Each end of a hoist's chain has a stop: a collar, a buffer spring, and on top the ring we need here. The ring carries a magnet past a reed switch and then, if the switch fails, strikes a steel plate.

The chain runs through it, 17 mm across. The spring is 30 mm outside, of 3 mm wire, and has to hold the ring without further parts. The magnet is a ring 28 x 20 x 8 mm. The reed sits 32 mm to the side of the chain on an aluminium housing and must trip well before contact. The magnet must not cling to the steel plate. The plate's opening is 25 mm across at its mouth.

In the worst case the drive pushes the stop home with 11.5 kN. There is some dust and water. With two in each hoist that makes 1,200 a year.

Steel round the magnet would draw in its field and starve the reed, so the ring is aluminium 6061, turned and bored from both ends.

It is 32 mm across and 18 mm long, with a spigot of 24.09 mm below. The spring's inside is 24 mm, so its end coils grip the spigot and hold the ring. A 19 mm bore leaves the chain 1 mm all round.

The magnet lies in a 28.1 mm bore, which leaves 0.1 mm for adhesive, on a floor 2 mm above the spring. The rim stands 8 mm higher than the magnet. That distance keeps it from clinging to the plate, and the rim takes the blow instead of the brittle magnet.

The rim's end face, after its 0.5 mm chamfers, runs from 29.1 to 31 mm: 90 mm². At 11.5 kN it sees 128 MPa, which 6061-T6 bears without yielding.

The model, in CadQuery:

```python
"""Limit ring."""

import cadquery as cq

LEAD_IN = 0.5

BONDED = 0.1
STOP_D = 32
BUFFER_SPIGOT = 4
BUFFER = (30, 3, 47)
BUFFER_BORE, SPRING_GRIP = BUFFER[0] - 2 * BUFFER[1], 0.09
RING, RING_MAGNET, RING_FLOOR = 18, (28, 20, 8), 2  # the magnet lies 8 under the rim that strikes the entry plate, too far to cling to it

spigot_r = (BUFFER_BORE + SPRING_GRIP) / 2
stop_r = STOP_D / 2
bore_r = 19 / 2
pocket_r = (RING_MAGNET[0] + BONDED) / 2

outside = [
    (spigot_r - LEAD_IN, -BUFFER_SPIGOT),
    (spigot_r, -BUFFER_SPIGOT + LEAD_IN),
    (spigot_r, 0),
    (stop_r - LEAD_IN, 0),
    (stop_r, LEAD_IN),
    (stop_r, RING - LEAD_IN),
    (stop_r - LEAD_IN, RING),
]
inside = [
    (bore_r + LEAD_IN, -BUFFER_SPIGOT),
    (bore_r, -BUFFER_SPIGOT + LEAD_IN),
    (bore_r, RING_FLOOR - LEAD_IN),
    (bore_r + LEAD_IN, RING_FLOOR),
    (pocket_r, RING_FLOOR),
    (pocket_r, RING - LEAD_IN),
    (pocket_r + LEAD_IN, RING),
]

result = (
    cq.Workplane("XZ")
    .polyline(outside + inside[::-1])
    .close()
    .revolve(360, (0, 0), (0, 1))
)
```
